An underwater vehicle with a flooded hull needs a cover for the service opening in its starboard flank.

- Datum: the hull's axis, at the middle of the opening.
- Opening: 444 mm long, from 58 mm below the axis to 102 mm above, corners R15.
- Hull: outside radius 119 mm above and below, about centres 13 mm above and below the axis, with flat flanks between; 4 mm thick. The cover lies flush.
- Above, a ledge behind the skin has two M5 threads, 77 mm to each side of the middle, 46° from the top about the upper centre.
- Below, the cover rests on three sills, and carries two bonded strips that hook behind the hull.
- Water on both sides, so no pressure difference; shocks of 5 g.
- 25 a year.

A flush cover has to repeat the hull's curve, so I cut it from a length of the same moulded phenolic laminate section and rout its outline. That needs no mould of its own, and the 4 mm thickness matches at the edge.

The outline is 1 mm smaller than the opening all round: 442 x 158 mm, with R14 corners. That gap lets the hatch lean out while its strips are hooked in.

Because the lower edge hooks, two screws along the top are enough. The hatch weighs about 0.4 kg, so 5 g pulls with only some 20 N. Their holes are 5.5 mm, plain, for button heads; a countersink for M5 would take most of a 4 mm skin. About 5 mm of laminate remains between each hole and the upper edge.

The model, in CadQuery:

```python
"""Starboard hatch. Its origin lies on the hull's axis, at the middle of the opening, with z up.

It is drawn on the port side, at -Y; half a turn about Z brings it to starboard.
"""

import math
import cadquery as cq

HULL_R = 119
FLANK = 13
WALL = 4
AXIS_Z = HULL_R + FLANK
GAP = 1
HATCH_CORNER = 15
SIDE_FROM, SIDE_TO, SIDE_LOW, SIDE_HIGH = 1344, 1788, -58, 102
SIDE_SCREW_PITCH = 154
LEDGE_SCREW = 4
SIDE_LEDGE_ANGLE = 42
CLEAR = {2: 2.4, 3: 3.4, 4: 4.5, 5: 5.5, 6: 6.6, 8: 9}  # ISO 273 medium


def on_skin(angle, r=HULL_R):
    """A plane on the hull's section, so many degrees from the top toward starboard, with its normal pointing out."""
    a = math.radians(angle)
    out = cq.Vector(0, math.sin(a), math.cos(a))
    centre = cq.Vector(0, 0, math.copysign(FLANK, 90 - abs(angle)))
    return cq.Plane(origin=centre + out * r, xDir=(1, 0, 0), normal=out)


def shell_section(x=0):
    return (
        cq.Workplane("YZ")
        .workplane(offset=x)
        .slot2D(2 * AXIS_Z, 2 * HULL_R, 90)
        .slot2D(2 * (AXIS_Z - WALL), 2 * (HULL_R - WALL), 90)
    )


def side_opening(depth, inset=0):
    return (
        cq.Workplane("XZ")
        .center(0, (SIDE_LOW + SIDE_HIGH) / 2)
        .rect(SIDE_TO - SIDE_FROM - 2 * inset, SIDE_HIGH - SIDE_LOW - 2 * inset)
        .extrude(depth)
        .edges("|Y")
        .fillet(HATCH_CORNER - inset)
    )


def make_starboard_hatch():
    screw_holes = (
        cq.Workplane(on_skin(-SIDE_LEDGE_ANGLE - LEDGE_SCREW, HULL_R + 1))
        .pushPoints([(s * SIDE_SCREW_PITCH / 2, 0) for s in (-1, 1)])
        .circle(CLEAR[5] / 2)
        .extrude(-(WALL + 2))
    )
    return (
        shell_section()
        .extrude(SIDE_TO - SIDE_FROM, both=True)
        .intersect(side_opening(AXIS_Z, GAP))
        .cut(screw_holes)
    )


result = make_starboard_hatch()
```
